Three rods of a guided air cylinder end in one plate, and the customer's tool bolts to its front. Datum: the tool face, on the middle rod's axis.

The middle rod pushes with up to 1,508 N and pulls with 1,267 N; its end is 15 mm in diameter. Two guide rods of 20 mm stand 44 mm above and below. All rod ends stop 12 mm behind the tool face, and each is held by an M8 socket screw from the front whose head, 13 mm wide and 8 mm high, may not stand out. The rods' bushes are never perfectly in line with the plate, and the rods must not bind.

Tools use four M8 screws on 32 by 44 mm, the longer pitch along the row of rods, and two 6 mm dowels 40 mm apart across it. They weigh up to 10 kg. The housing behind is 120 by 59 mm, and water has to run off. 3,000 a year.

Fixing three rods exactly would make them fight their bushes. Only the upper guide rod gets a fitting 20 mm seat. The lower one has 20.5 mm and the middle one 15.5 mm, so both settle where their bushes hold them before the screws clamp them.

The plate is 14 mm thick. The seats take 2 mm and the screw heads 8.2 mm, which leaves a 3.8 mm floor. On the return stroke the middle floor carries 1,267 N in shear over π × 14 × 3.8 = 167 mm², or 8 MPa. The tool's M8 threads use the full thickness, and the dowel holes go right through, so a stuck dowel can be driven out.

Its outline, 119 by 59 mm, follows the housing, with flanks that lean in by 16 degrees and rounded corners. Flat bar of 6061 is milled in two set-ups, one from each face, and anodised with fits and threads plugged. There is too little to shape for a casting to pay.

The model, in CadQuery:

```python
"""Yoke plate. Origin in the tool face, with +Z back toward the rods and +Y down. The upper guide rod, at -Y, locates it; the other two rods find their places in their bushes."""

from math import radians, tan
import cadquery as cq

GUIDE_D = 20
GUIDE_PITCH = 88
EDGE = 0.5
LEAD = 0.3  # lead-in of holes and spigots
M8 = 8
M8_CLEAR = 9
HOUSING_T = 59
SHOULDER = 33
FLANK_ANGLE = 16
CORNER_R = 10
DOWEL_D = 6  # H7
PLATE_T = 14
PLATE_W = 119
ROD_SEAT = 2
SEAT_FLOAT = 0.5  # play of the lower guide rod and the piston rod in their seats
ROD_NECK_D = 15
HEAD_BORE_D, HEAD_BORE_L = 14, 8.2
TOOL_HOLES = (32, 44)
TOOL_DOWEL_PITCH = 40
TOOL_THREADS = [(sx * TOOL_HOLES[0] / 2, sy * TOOL_HOLES[1] / 2) for sx, sy in ((1, 1), (-1, 1), (-1, -1), (1, -1))]
GUIDES = [(0, side * GUIDE_PITCH / 2) for side in (1, -1)]
ROD_SEATS = [(GUIDES[0], GUIDE_D + SEAT_FLOAT), ((0, 0), ROD_NECK_D + SEAT_FLOAT), (GUIDES[1], GUIDE_D)]


def guide_corners(width):
    """Section of housing and yoke plate: sloping flanks that shed water."""
    side = HOUSING_T / 2
    top = side - (width / 2 - SHOULDER) * tan(radians(FLANK_ANGLE))
    half = [(side, SHOULDER), (top, width / 2), (-top, width / 2), (-side, SHOULDER)]
    return half + [(x, -y) for x, y in reversed(half)]


plate = (
    cq.Workplane("XY")
    .polyline(guide_corners(PLATE_W))
    .close()
    .extrude(PLATE_T)
    .edges("|Z")
    .fillet(CORNER_R)
    .faces("|Z")
    .edges()
    .chamfer(EDGE)
)

for at, d in ROD_SEATS:
    plate = plate.cut(cq.Workplane("XY", origin=(*at, PLATE_T)).circle(d / 2).extrude(-ROD_SEAT))
plate = plate.faces(">Z").edges("%CIRCLE").filter(lambda e: e.IsClosed()).chamfer(LEAD)

result = (
    plate.faces("<Z")
    .workplane(origin=(0, 0, 0))
    .pushPoints([(0, 0), *GUIDES])
    .cboreHole(M8_CLEAR, HEAD_BORE_D, HEAD_BORE_L)
    .pushPoints(TOOL_THREADS)
    .cskHole(M8, M8 + 2 * LEAD, 90)
    .rarray(TOOL_DOWEL_PITCH, 1, 2, 1)
    .cskHole(DOWEL_D, DOWEL_D + 2 * LEAD, 90)
)
```
